A drive turns a valve's seal disc 60° anticlockwise through this part, while springs press it forward with 2,750 N. Depths are from its front face; angles anticlockwise from the right, seen from the front, at the first position.
- Front: three 2.5 x 6 mm pins, 2 mm proud, at 90, 200, 330° on an 11.5 mm circle.
- Front bearing, 16 mm bore, 2.5 to 5.3 deep; a soft sleeve ahead of it. Rear bearing, 12 mm bore, 28.2 to 36.2.
- Disc springs, 25 x 12.2 mm, start at 11 with their inner edge.
- A lip of 17 mm bore, rear face at 6.8, must catch the shaft after 0.7 mm of forward travel.
- Fixed radial 3 mm pin at 270°, 8.5 deep, tip 10 mm off axis: it ends the turn both ways, at 3 N m. Chamber 27 mm.
- Drive slot 4 mm wide, upright; engagement from 36.3 to 42.3.
- Drips of buffer; 500 a year.

The stop decides the material. A 3 N m stall puts about 258 N on a short line of the pin, at roughly 1,500 MPa. 17-4PH aged to H1025, with a yield strength of 1,000 MPa, first yields there near 1,800 MPa and also resists buffer. The shaft is turned from bar that is already aged, then milled, tumbled and passivated.

A 26 mm flange, 3.5 mm thick with its front at 7.5, does three jobs: it takes the springs, meets the lip after 0.7 mm, and carries the stop notch. The notch's flanks touch the pin 60° apart. Its floor is 8.3 mm from the axis, which clears the pin's tip by 1.7 mm and leaves the first spring's inner edge a whole seat. Corners of 1.5 mm suit the cutter.

Both journals run with 0.04 mm of play: the head at 15.96 mm and the stem at 11.96.

The drive pins are pressed into 4 mm deep holes, 0.02 mm tight. The blade has 0.8 mm lead-ins to find the drive's slot. It is 3.95 mm wide, +0/-0.03, which leaves 0.05 to 0.08 mm of play: a blade of the slot's own 4 mm would have none, and might not enter.

The part in CadQuery (millimetres):

```python
"""Shaft."""

from math import asin, cos, degrees, radians, sin
import cadquery as cq

EDGE = 0.3  # broken edges
STATOR_T = 11.3
LAND_H = 0.7
PORTS = 6
DOWEL_D = 3
PRESS = 0.02
RING_T = 3
COLLAR_L = 16.5
SPIGOT_L = 20
LIP_T = 1.5
STOP_ANGLE = 270
STROKE = 360 / PORTS
ROTOR_T = 2.5
PIN_D = 2.5
PIN_SUNK = 4
PIN_CIRCLE, PIN_ANGLES = 11.5, (90, 200, 330)  # uneven, so the seal disc fits one way round
HEAD_D, STEM_D, RUN_PLAY = 16, 12, 0.04
FLANGE_D, FLANGE_T = 26, 3.5
FLOAT = 0.7  # the springs can push the shaft this far forward before the lip catches it
NOTCH_FLOOR_R, NOTCH_CORNER = 8.3, 1.5  # it leaves the first spring a whole seat, and the stop pin a straight flank
BLADE_W, BLADE_L, BLADE_LEAD = 3.95, 6, 0.8  # the width, +0/-0.03, leaves play in the drive's 4 mm slot
SEAL_T = 2.5
GUIDE_T = 2.8
END_PLAY = 0.2
GLAND_L = SEAL_T + END_PLAY + GUIDE_T
BODY_L = COLLAR_L + SPIGOT_L
LAND_AT = STATOR_T + LAND_H
BODY_AT = STATOR_T + RING_T
SHAFT_AT = LAND_AT + ROTOR_T
FLANGE_AT = BODY_AT + GLAND_L + LIP_T + FLOAT
REAR_AT = BODY_AT + BODY_L
HEAD_L = FLANGE_AT - SHAFT_AT
SHAFT_L = REAR_AT + BLADE_L - SHAFT_AT


def on_circle(d, angles):
    return [(d / 2 * cos(radians(a)), d / 2 * sin(radians(a))) for a in angles]


def stop_notch():
    """The room that the stop pin sweeps in the shaft's flange over one stroke."""
    apex = -DOWEL_D / 2 / sin(radians(STROKE / 2))
    floor_angle = STROKE / 2 + degrees(asin(DOWEL_D / 2 / NOTCH_FLOOR_R))  # where the flanks meet the floor
    floor_start, floor_end = on_circle(2 * NOTCH_FLOOR_R, (-floor_angle, floor_angle))
    outer_start, outer_end = [(apex + x, y) for x, y in on_circle(2 * FLANGE_D, (-STROKE / 2, STROKE / 2))]
    return (
        cq.Workplane("XY", origin=(0, 0, -HEAD_L))
        .moveTo(*floor_start)
        .threePointArc((NOTCH_FLOOR_R, 0), floor_end)
        .lineTo(*outer_end)
        .lineTo(*outer_start)
        .close()
        .extrude(-FLANGE_T)
        .edges("|Z")
        .edges("<X")
        .fillet(NOTCH_CORNER)
        .rotate((0, 0, 0), (0, 0, 1), STOP_ANGLE - STROKE / 2)
    )


head, stem, shoulder = HEAD_D - RUN_PLAY, STEM_D - RUN_PLAY, HEAD_L + FLANGE_T
shaft = (
    cq.Workplane("XZ")
    .polyline([
        (0, 0), (head / 2, 0), (head / 2, -HEAD_L), (FLANGE_D / 2, -HEAD_L),
        (FLANGE_D / 2, -shoulder), (stem / 2, -shoulder), (stem / 2, -SHAFT_L), (0, -SHAFT_L),
    ])
    .close()
    .revolve(360, (0, 0, 0), (0, 1, 0))
    .faces(">Z").edges().chamfer(EDGE)
    .faces("<Z").edges().chamfer(EDGE)
)
shaft = shaft.cut(stop_notch())

pin_holes = (
    cq.Workplane("XY")
    .pushPoints(on_circle(PIN_CIRCLE, PIN_ANGLES))
    .circle((PIN_D - PRESS) / 2)
    .extrude(-PIN_SUNK)
)
shaft = shaft.cut(pin_holes)

# the blade's flats, with their lead-ins
flat = (
    cq.Workplane("XZ", origin=(0, 0, -SHAFT_L))
    .polyline([
        (BLADE_W / 2 - BLADE_LEAD, 0), (STEM_D, 0), (STEM_D, BLADE_L),
        (BLADE_W / 2, BLADE_L), (BLADE_W / 2, BLADE_LEAD),
    ])
    .close()
    .extrude(STEM_D, both=True)
)
shaft = shaft.cut(flat).cut(flat.mirror("YZ"))

result = shaft
```
